- Upper half of a filter cube for a fluorescence microscope. It sets the dichroic mirror's angle and hangs the cube on a turret. Three per product, 1,500 a year.
- Datum: centre of the mirror's lower face; y points out from the turret, z up.
- Mirror: 25.2 x 35.6 x 1.1 mm, at 45° within 0.1° of the turret's face.
- Turret: flat face at z = 20.5, stop at y = -15. Rails 15.2 mm either side, undercut 30° over the top 3.7 mm on the +x side and 2.2 mm on the -x side; a gib presses on the +x flank.
- Turret axis at y = -29; four cube seats at 90°, and every cube must turn inside a 53 mm radius, as the cover's wall stands 53.4 mm from the axis.
- Emission filter: 25 x 3.5 mm, on top, held by an M26 x 1 ring 2.7 mm thick.
- Lower half: flat joint at z = 13.8, M2 threads at (±11.7, 18). It presses the mirror up through foam.
- Magnet, 3 x 1.5 mm: outer face, x = -7, z = 17.
- Light path at least 20 mm clear; no bright surfaces.

The 0.1° decides the layout. The mirror seat and the dovetail are cut in this one piece, and the seat is milled with the piece held by its dovetail. No joint lies between them. There is no adjustment, so the fixture must be true.

I saw the blanks from 6063-T6 profile, mill them and anodise them black.

The mirror pocket is 25.5 x 35.9 mm and 1.6 mm deep, so the glass sits 0.5 mm below the sloping face and the foam can press it home. Round reliefs of 2.2 mm at the corners make room for the glass's square ones.

The dovetail is 4 mm high toward the gib and 2.5 mm on the other side, so a reversed cube jams at the rails.

The filter rests in a 25.1 mm seat over a 22.5 mm bore. The seat is 6.5 mm deep, which sinks the ring 0.3 mm below the face that slides on the turret. The corners are cut at 45° to clear the neighbouring cubes. Counterbores hide the two M2 screw heads.

The part in CadQuery (millimetres):

```python
"""Cube top."""

from math import radians, sqrt, tan
import cadquery as cq

AXIS_Z = 33.5  # height of the lamp axis
TURRET_Y = -29
DISC_Z = 54
CUBE_HALF = 15
CUBE_OUT = 21.8
CUBE_JOINT = 13.8
CUBE_TOP = DISC_Z - AXIS_Z
DOVE_ANGLE, FLANKS = 30, {1: 4, -1: 2.5}  # the dovetail is higher on the gib's side, so a cube goes in one way only
MAGNET, MAGNET_SEATS = (3, 1.5), [(-7, 17), (-12, 11), (-12, -12)]  # x and z on the outer face; the seat that holds a magnet picks the green, blue or UV LED
EMITTER_T = 3.5
MIRROR = (25.2, 35.6, 1.1)
CELL_D = 26
CELL_THREAD = 4.5
GLASS_SEAT = 25.1
CLEAR_D = 22.5
RETAINER_T = 2.7
RETAINER_SINK = 0.3
MIRROR_POCKET = 1.6
MIRROR_RELIEF = 2.2
CUBE_SCREWS = [(-11.7, 18), (11.7, 18)]
CLEARANCE = {2: 2.4, 2.5: 2.9, 3: 3.4, 4: 4.5, 5: 5.5}
CUBE_R = -TURRET_Y


def cell(body, place, seat, depth):
    """A seat for a 25 mm glass, with its thread and the clear bore below."""
    return (
        body.copyWorkplane(cq.Workplane("XY", origin=place))
        .pushPoints([(0, 0)]).circle(CELL_D / 2).cutBlind(-CELL_THREAD)
        .pushPoints([(0, 0)]).circle(GLASS_SEAT / 2).cutBlind(-seat)
        .pushPoints([(0, 0)]).circle(CLEAR_D / 2).cutBlind(-depth)
    )


DOVE_SLOPE = tan(radians(DOVE_ANGLE))
DOVE_HALF = {side: CUBE_HALF + height * DOVE_SLOPE - 0.2 for side, height in FLANKS.items()}
TOP_FACE = MIRROR[2] - MIRROR_POCKET
MIRROR_SEAT = (MIRROR[0] + 0.3, MIRROR[1] + 0.3)
mirror_seat = cq.Plane(origin=(0, 0, 0), xDir=(1, 0, 0), normal=(0, -1, 1))
MIRROR_CORNERS = [(a * (MIRROR[0] - 1) / 2, b * (MIRROR[1] - 1) / 2) for a in (1, -1) for b in (1, -1)]
TOP_TOE = -14
EMITTER_SEAT = EMITTER_T + RETAINER_T + RETAINER_SINK
CUBE_COUNTERBORE = (4.2, 2.3)
emitter_port = (0, 0, CUBE_TOP)


def cube_top_section():
    slope = TOP_FACE * sqrt(2)
    return [
        (-CUBE_HALF, TOP_TOE),
        (TOP_TOE - slope, TOP_TOE),
        (CUBE_JOINT - slope, CUBE_JOINT),
        (CUBE_OUT, CUBE_JOINT),
        (CUBE_OUT, CUBE_TOP),
        (-CUBE_HALF, CUBE_TOP),
    ]


def cube_plan(right, left):
    """The corners are cut back to clear the neighbouring cubes and the cover."""
    back = CUBE_R - CUBE_HALF - 0.5
    right, left = (
        [(back, -CUBE_HALF), (half, half - back - CUBE_HALF), (half, CUBE_OUT - half + back), (back, CUBE_OUT)]
        for half in (right, left)
    )
    return right + [(-x, y) for x, y in reversed(left)]


right, left = (
    [(s * CUBE_HALF, -CUBE_HALF), (s * CUBE_HALF, CUBE_TOP - h), (s * (CUBE_HALF + h * DOVE_SLOPE), CUBE_TOP)]
    for s, h in FLANKS.items()
)
plan = cq.Workplane("XY").polyline(cube_plan(*DOVE_HALF.values())).close().extrude(30, both=True)
dovetail = cq.Workplane("XZ").polyline(right + left[::-1]).close().extrude(30, both=True)

mirror_pocket = (
    cq.Workplane(mirror_seat)
    .workplane(offset=MIRROR[2])
    .rect(*MIRROR_SEAT)
    .extrude(-MIRROR_POCKET - 1)
    .pushPoints(MIRROR_CORNERS)
    .circle(MIRROR_RELIEF / 2)
    .extrude(-MIRROR_POCKET - 1)
)

part = (
    cq.Workplane("YZ")
    .polyline(cube_top_section())
    .close()
    .extrude(30, both=True)
    .intersect(plan)
    .intersect(dovetail)
    .cut(mirror_pocket)
)
part = cell(part, emitter_port, EMITTER_SEAT, 40)
part = (
    part.copyWorkplane(cq.Workplane("XZ", origin=(0, CUBE_OUT, 0)))
    .pushPoints(MAGNET_SEATS[:1])
    .circle((MAGNET[0] + 0.1) / 2)
    .cutBlind(MAGNET[1])
)
part = (
    part.copyWorkplane(cq.Workplane("XY", origin=(0, 0, CUBE_TOP)))
    .pushPoints(CUBE_SCREWS)
    .cboreHole(CLEARANCE[2], *CUBE_COUNTERBORE, depth=10)
)

result = part
```
